The lower bearing of a 50,000 rpm spindle has to slide lengthways as the shaft grows, without tilting or turning, while a spring loads it downward with 30 N. This part holds that bearing, 24 mm across and 6 mm high, flush with its own lower end, and runs in a greased, ground sleeve bore of 28 mm, in vacuum. A fixed web in the sleeve lies 44 mm above the lower end; the spring (24.5 mm outside, 1.8 mm wire) presses against it, and the rotor may lift only 0.1 mm before the part strikes it. A 2 mm pin stands in from the sleeve's wall to a radius of 12.7 mm, centred 39.5 mm up, and a 16 mm shaft passes through. The yearly number is 1,000.

A short slider would tilt and jam, so I use the whole height up to the web. At 43.9 mm long with 0.01 mm of play, the carrier can tilt by only 0.013°. The same length leaves the 0.1 mm of lift, so its upper rim is ground to suit each spindle.

The bearing is pressed 0.003 mm tight into the lower end, against a 3 mm web. The spring stands on the other side of that web in a 25 mm pocket, which guides it and leaves 1.5 mm of wall.

Sliding in grease calls for a hard, smooth skin: stainless steel 420, turned, hardened to 50 HRC and ground.

A slot 2.5 mm wide and 7 mm deep in the upper rim takes the pin. It is open at the top, so the carrier drops free as the shaft grows, and its floor stays at least 1.5 mm from the pin. One cut straight across makes it, so there is a second slot opposite.

The model, in build123d:

```python
"""Bearing carrier."""

from build123d import *

BODY_D = 131
EDGE = 0.5
BEARING_D = 24
BEARING_W = 6
Z_SLEEVE = 43
BEARING_FLOAT = 1
Z_LOWER_BEARING, Z_UPPER_BEARING = Z_SLEEVE + BEARING_FLOAT, 91
WEB_BORE = 21
WEB_T = 3
CARRIER_BORE, SPRING_POCKET = 28, 25
LIFT = 0.1  # when vent gas or a knock lifts the rotor, the carrier's rim meets the sleeve's web; it is ground to suit
CARRIER_H = Z_UPPER_BEARING - WEB_T - LIFT - Z_LOWER_BEARING
CARRIER_D, CARRIER_SEAT = CARRIER_BORE - 0.01, BEARING_D - 0.003  # it slides on a film of the bearings' grease
SLOT_W = 2.5
SLOT_DEPTH = 7
SPRING_SEAT = BEARING_W + WEB_T
CARRIER = ([(CARRIER_D, 0, 0.2), (CARRIER_D, CARRIER_H, EDGE)],
           [(CARRIER_SEAT, 0, 0.2), (CARRIER_SEAT, BEARING_W), (WEB_BORE, BEARING_W), (WEB_BORE, SPRING_SEAT),
            (SPRING_POCKET, SPRING_SEAT), (SPRING_POCKET, CARRIER_H)])
DOWN = (Align.CENTER, Align.CENTER, Align.MAX)


def contours(outline):
    """The outside and the inside of a turned outline as (radius, z) points, with the chamfers cut."""
    outside, inside = outline
    loop = outside + inside[::-1]
    corners = [Vector(d / 2, z) for d, z, *_ in loop]
    cut = []
    for i, (_, _, *size) in enumerate(loop):
        here, neighbours = corners[i], (corners[i - 1], corners[(i + 1) % len(loop)])
        ends = [here + (other - here).normalized() * size[0] for other in neighbours] if size else [here]
        cut.append([(end.X, end.Y) for end in ends])
    return sum(cut[:len(outside)], []), sum(cut[len(outside):], [])[::-1]


def section(outline, grooves=()):
    """Half the section of a turned piece, with the grooves in its outside."""
    outside, inside = contours(outline)
    with BuildSketch(Plane.XZ) as half:
        Polygon(*outside, *inside[::-1], align=None)
        for groove in grooves:
            with Locations((groove.root / 2, groove.z)):
                Rectangle(BODY_D, groove.width, align=(Align.MIN, Align.CENTER), mode=Mode.SUBTRACT)
    return half.sketch


with BuildPart() as carrier:
    revolve(section(CARRIER))
    with Locations((0, 0, CARRIER_H)):
        Box(CARRIER_BORE, SLOT_W, SLOT_DEPTH, align=DOWN, mode=Mode.SUBTRACT)

result = carrier.part
```
